A generator engine drives its fan by belts. This guard closes one side of the drive, behind a flat fan guard to which it is fixed. Sizes: x backward from the fan guard's rear face; y and z from the crank's axis, this side being −y.

- Crank pulley 190 mm; behind it a damper, 280 mm, x 68 to 94.
- Fan pulley 170 mm at z 390, x 6 to 46. Behind it, from x 48, is the pump's nose, 96 mm.
- Belts at x 18, 33 and 56.
- The pump's inlet, a 50 mm pipe, runs out at x 74, z 390 to y −190 and bends down there.
- A 58 mm hose drops from the pump at x 53, y −190, below z 262.
- A fuel filter hangs down to z 478 beyond y −191.
- The other half meets this one at y 0.
- The engine moves on rubber: keep 8 mm clear everywhere.
- 40 a year.

The guard only has to keep hands and fingers out, so 1.5 mm DC01 sheet is enough. Laser cutting and folding need no tool at 40 a year.

One wall follows the drive. Below, it is 86 mm deep and passes the damper with 12 mm at the side and over 20 mm underneath. From z 210 up it stops at x 52.5 and forms a hood for fan pulley and pump inlet. The roof is at z 495 over the pulley, then steps down to 430, which leaves 48 mm under the filter.

A back plate is folded down from the roof, 9 mm behind the fan pulley. Its 112 mm cut-out leaves 8 mm round the pump's nose. The corner below is cut off, so that the guard passes the inlet as it slides in from the side. A notch 74 mm wide in the hood's floor lets the hose through with 8 mm each side.

The rear is closed to gaps of about 8 mm. Left open, it would let a finger reach the belts, and at the lower bend up to 51 mm would stand free beside the damper, room for a hand.

- Below, a plate at x 84.5 to 86 is cut to a radius of 148 mm, 8 mm clear of the damper. The rearmost belt ends at x 62.4, 23.6 mm in front of the plate's rear face, and a finger gets less than 20 mm into a gap of 8 mm. A shelf at z 210 closes the top of this part.
- A rim on the hood's end closes it outside and above the inlet.
- Between inlet and split stands the hood plate, 8 mm clear of nose, inlet and hose.

Plate, shelf and rim are cut from the same sheet and welded on. The hood plate is a separate piece, as the inlet's downward leg bars its way from the side. It goes in before the guard, turned in between the inlet's end and the crank pulley, which stand 190 mm apart. Two M6 screws then hold it to the shelf's upstand, in weld nuts, and are tightened before the other half is on. It is 3 mm thick, and its tongue reaches 20 mm past the split, directly behind the other half's back, which keeps it from being pushed into the belts. The hose clip's screw must point to the rear, clear of this plate.

Its weak spots lie where the engine moves. The damper's smooth last 8 mm stand out behind the guard. Round nose and inlet, a fingertip can touch the fan pulley's back, and a belt's edge lies only 17 mm in front of the back plate's rear face. The engine's designer is asked for a hoop of sheet round the damper's end, outside this wall, and for a collar on the pump, behind the plates round nose and inlet. Both must stay 8 mm off this guard and overlap its edges by at least 20 mm. The hoop is fixed to the engine in pieces after this guard is on, as it would bar the guard's way in from the side. The other half's designer is asked to close its rear in the same way, and its side at y 0 from z 210 up to its back, where it is deeper than this one. The engine must not run until all these are on.

The model below shows the hood plate in its place, as one solid with the guard.

The model, in CadQuery:

```python
"""Near belt guard, with its hood plate screwed on.

The solid's x is 402 at the fan guard's rear face, and its z starts at the fan's axis, 390 above the crank's.
BELT_WALL and GUARD_BACK give z from the crank's axis.
"""

import cadquery as cq

ENGINE_X = 560
FAN_Z = 390
COWL_X1 = 400
COWL_R = 333
GUARD_T = 2
PUMP_INLET = (-105, -190, 235)

GUARD_SPLIT = 0.5
BELT_GUARD_W = 86
GUARD_X = (COWL_X1, COWL_X1 + GUARD_T)
BELT_WALL_T = 1.5
BEND_R = 2  # inside radius
HOOD_END = 454.5
HOOD_FLOOR = 222
HOOD_ROOF = 495
DAMPER_D = 280
CLEAR = 8  # for the engine's travel; it also keeps fingers out
HOOD_PLATE_T = 3
BELT_WALL = [(-GUARD_SPLIT, HOOD_ROOF), (-70, HOOD_ROOF), (-135, 430), (-190, 430), (-238, 382), (-238, HOOD_FLOOR), (-144, HOOD_FLOOR), (-158, -100), (-100, -165), (-GUARD_SPLIT, -165)]
GUARD_BACK = [(-GUARD_SPLIT, 480), (-66, 480), (-80, 480), (-131, 429), (-131, 418), (-53, 418), (-42, 427), (-GUARD_SPLIT, 427)]

belt_wall = [(y, z - FAN_Z) for y, z in BELT_WALL]
back = [(y, z - FAN_Z) for y, z in GUARD_BACK]
(y0, root), (y1, _) = back[:2]
roof, rear = HOOD_ROOF - FAN_Z, HOOD_END + 4
floor = HOOD_FLOOR - FAN_Z
step = floor - 12
outer_r = BEND_R + BELT_WALL_T


def along(corners):
    """Picks the wall's long edges that pass through the given corners."""
    middles = [cq.Vector(GUARD_X[1] + BELT_GUARD_W / 2, y, z) for y, z in corners]
    return lambda e: any((e.Center() - m).Length < 0.01 for m in middles)


def slab(xs, ys, zs):
    """A box between these limits."""
    return cq.Workplane(origin=(xs[0], ys[0], zs[0])).box(
        xs[1] - xs[0], ys[1] - ys[0], zs[1] - zs[0], centered=False
    )


# the wall, a bent sheet that is open at both ends and at the split
inward = [belt_wall[2], belt_wall[6]]
outward = [c for c in belt_wall[1:-1] if c not in inward]
filled = (
    cq.Workplane("YZ", origin=(GUARD_X[1], 0, 0))
    .polyline(belt_wall)
    .close()
    .extrude(BELT_GUARD_W)
    .edges("|X")
    .filter(along(outward))
    .fillet(outer_r)
    .edges("|X")
    .filter(along(inward))
    .fillet(BEND_R)
)
wall = filled.faces("<X or >X or >Y").shell(-BELT_WALL_T)

# the hood ends short of the engine
beyond_hood = cq.Workplane(origin=(HOOD_END, -COWL_R, step)).box(
    ENGINE_X - HOOD_END, 2 * COWL_R, COWL_R - step, centered=False
)

# the roof's lip, bent down to the back
lip = (
    cq.Workplane("XZ", origin=(0, y0, 0))
    .moveTo(rear, root)
    .lineTo(rear, roof - outer_r)
    .tangentArcPoint((rear - outer_r, roof), relative=False)
    .lineTo(HOOD_END, roof)
    .lineTo(HOOD_END, roof - BELT_WALL_T)
    .lineTo(rear - outer_r, roof - BELT_WALL_T)
    .tangentArcPoint((rear - BELT_WALL_T, roof - outer_r), relative=False)
    .lineTo(rear - BELT_WALL_T, root)
    .close()
    .extrude(y0 - y1)
)

# round the water pump's nose
nose = cq.Workplane("YZ", origin=(rear - 5, 0, 0)).circle(112 / 2).extrude(10)
back_plate = (
    cq.Workplane("YZ", origin=(rear - BELT_WALL_T, 0, 0))
    .polyline(back)
    .close()
    .extrude(BELT_WALL_T)
    .cut(nose)
)

# the hose passes the hood's floor
hose_x = ENGINE_X + PUMP_INLET[0] - 37
hose = (
    cq.Workplane(origin=(hose_x, PUMP_INLET[1] - 37, floor - 3))
    .box(ENGINE_X - hose_x, 2 * 37, 2 * 3, centered=False)
    .edges("|Z")
    .fillet(36)
)

# the lower part's rear, closed round the damper, and the shelf on top with its upstand
wall_end = GUARD_X[1] + BELT_GUARD_W
across = (-COWL_R, 0)
damper = (
    cq.Workplane("YZ", origin=(wall_end - 5, 0, -FAN_Z))
    .circle(DAMPER_D / 2 + CLEAR)
    .extrude(10)
)
rear_plate = filled.intersect(
    slab((wall_end - BELT_WALL_T, wall_end), across, (-2 * COWL_R, step))
).cut(damper)
shelf = filled.intersect(
    slab((rear - BELT_WALL_T, wall_end), across, (step - BELT_WALL_T, step))
)
upstand = slab((rear - BELT_WALL_T, rear), (-140, -GUARD_SPLIT), (step - BELT_WALL_T, step + 18))

# the rim on the hood's end, outside the inlet and its hose; from here on, z is drawn from the crank's axis
inlet = (
    cq.Workplane("YZ", origin=(HOOD_END - 5, 0, -FAN_Z))
    .moveTo(-100, 416.5)
    .lineTo(-145, 416.5)
    .threePointArc((-200, 395.5), (-223, 345))
    .lineTo(-223, 270)
    .lineTo(-227, 270)
    .lineTo(-227, 200)
    .lineTo(-100, 200)
    .close()
    .extrude(10)
)
hood_rim = filled.intersect(
    slab((HOOD_END, HOOD_END + BELT_WALL_T), (-COWL_R, -125), (step, roof))
).cut(inlet)

# the hood plate, a separate piece; its tongue lies behind the other half's back
hood_plate = (
    cq.Workplane("YZ", origin=(rear, 0, -FAN_Z))
    .moveTo(-GUARD_SPLIT, 212)
    .lineTo(-GUARD_SPLIT, 280)
    .lineTo(20, 280)
    .lineTo(20, 360)
    .lineTo(-145, 360)
    .threePointArc((-153.5, 356.5), (-157, 348))
    .lineTo(-157, 270)
    .lineTo(-153, 270)
    .lineTo(-153, 212)
    .close()
    .extrude(HOOD_PLATE_T)
    .cut(nose)
)
screws = (
    cq.Workplane("YZ", origin=(rear - 5, 0, -FAN_Z))
    .pushPoints([(-40, 220), (-110, 220)])
    .circle(6.6 / 2)  # M6
    .extrude(10)
)

guard = wall.cut(beyond_hood).cut(hose).union(lip).union(back_plate)
closed = guard.union(rear_plate).union(shelf).union(upstand).union(hood_rim)
result = closed.union(hood_plate).cut(screws)
```
